This wall closes the back of a rover's shell, which lifts straight up off the chassis. Heights are from the floor. The hood round it is folded 2 mm 5052 sheet, 396 mm wide inside, with its ceiling at 383 mm, inner bend radius 2 mm and lower edge at 135 mm. A control panel stays on the chassis 4 mm inside the wall. Its fittings stick out through the wall, up to 140 mm either side of the centre and up to 322 mm high. The panel is flat up to 337 mm and has M5 nuts 166 mm either side, at 200 and 320 mm. Over each nut a spacer 4 mm thick and 16 mm across is glued to the panel's outer face, and the wall is clamped against it. A foam seal 10 mm wide must lie between panel and wall. Splashes occur, and 30 are made a year.

The shell has to rise past fittings that stay behind, so the opening runs out through the lower edge. A closed window would catch on every knob.

It is 290 mm wide, 5 mm clear of the fittings on each side, and its top is at 326 mm. With 1 mm of margin and the 10 mm seal above that, the seal ends at 337 mm, just where the panel stops being flat. The upper corners have an 8 mm radius.

What remains is an arch with legs 53 mm wide. They are slender until four screws tie them to the panel. The screw holes are 6.6 mm for M5, which leaves 0.8 mm of play each way for weld distortion, and they lie outside the seal.

The wall is cut flat from 2 mm 5052, the hood's alloy, so that it can be welded in, ground flush and coated together with it.

The part in build123d (millimetres):

```python
"""Rear wall, drawn lying flat: y is the height above the floor, and z runs forward from the outer face."""

from build123d import *

SIDES = (-1, 1)  # right, left
CLEAR = {3: 3.4, 4: 4.5, 5: 5.5, 6: 6.6, 8: 9}  # clearance holes
SHEET = 2
BEND_R = 2
EDGE_BREAK = 0.3  # brushed on the outline's edges, except in the weld seams
SHELL_W = 400
SHELL_H = 250
SKIRT_Z = 135
DECK_Z = SKIRT_Z + SHELL_H
INNER_W, CEILING = SHELL_W - 2 * SHEET, DECK_Z - SHEET
HATCH_W, HATCH_TOP, HATCH_R = 290, 326, 8  # opening in the rear wall, open downward
PANEL_SCREW_X, PANEL_SCREW_Z = 166, (200, 320)


def outline(points, plane=Plane.XY):
    """A closed sketch; a corner's third number is its chamfer, a fourth is its radius."""
    with BuildSketch(plane) as sketch:
        Polygon(*[p[:2] for p in points], align=None)
        for p in (p for p in points if len(p) > 2):
            corner = sketch.vertices().sort_by_distance((*p[:2], 0))[0]
            chamfer(corner, p[2]) if len(p) == 3 else fillet(corner, p[3])
    return sketch.sketch


def cut_edges(sheet):
    """Both edges of a sheet's outline, all round."""
    rim = sheet.faces().filter_by(lambda face: 2 * face.area / face.outer_wire().length < SHEET)
    return rim.edges().filter_by(lambda edge: not edge.is_closed and abs(edge.length - SHEET) > 0.01)


def unwelded(edge):
    """An edge of an end wall that lies in no seam with the hood."""
    return abs(edge.center().X) < INNER_W / 2 - BEND_R and edge.center().Y < CEILING - BEND_R


PANEL_HOLES = [(s * PANEL_SCREW_X, z) for s in SIDES for z in PANEL_SCREW_Z]


def end_wall():
    return outline([(-INNER_W / 2, SKIRT_Z), (INNER_W / 2, SKIRT_Z), (INNER_W / 2, CEILING, 0, BEND_R), (-INNER_W / 2, CEILING, 0, BEND_R)])


def arch(grown, foot):
    """The rear wall's opening, grown by so much, from the height foot upward."""
    half, top, radius = HATCH_W / 2 + grown, HATCH_TOP + grown, HATCH_R + grown
    return outline([(-half, foot), (half, foot), (half, top, 0, radius), (-half, top, 0, radius)])


with BuildPart() as wall:
    extrude(end_wall(), SHEET)
    extrude(arch(0, SKIRT_Z), SHEET, mode=Mode.SUBTRACT)
    chamfer(cut_edges(wall).filter_by(unwelded), EDGE_BREAK)
    with Locations(*PANEL_HOLES):
        Hole(CLEAR[6] / 2)

result = wall.part
```
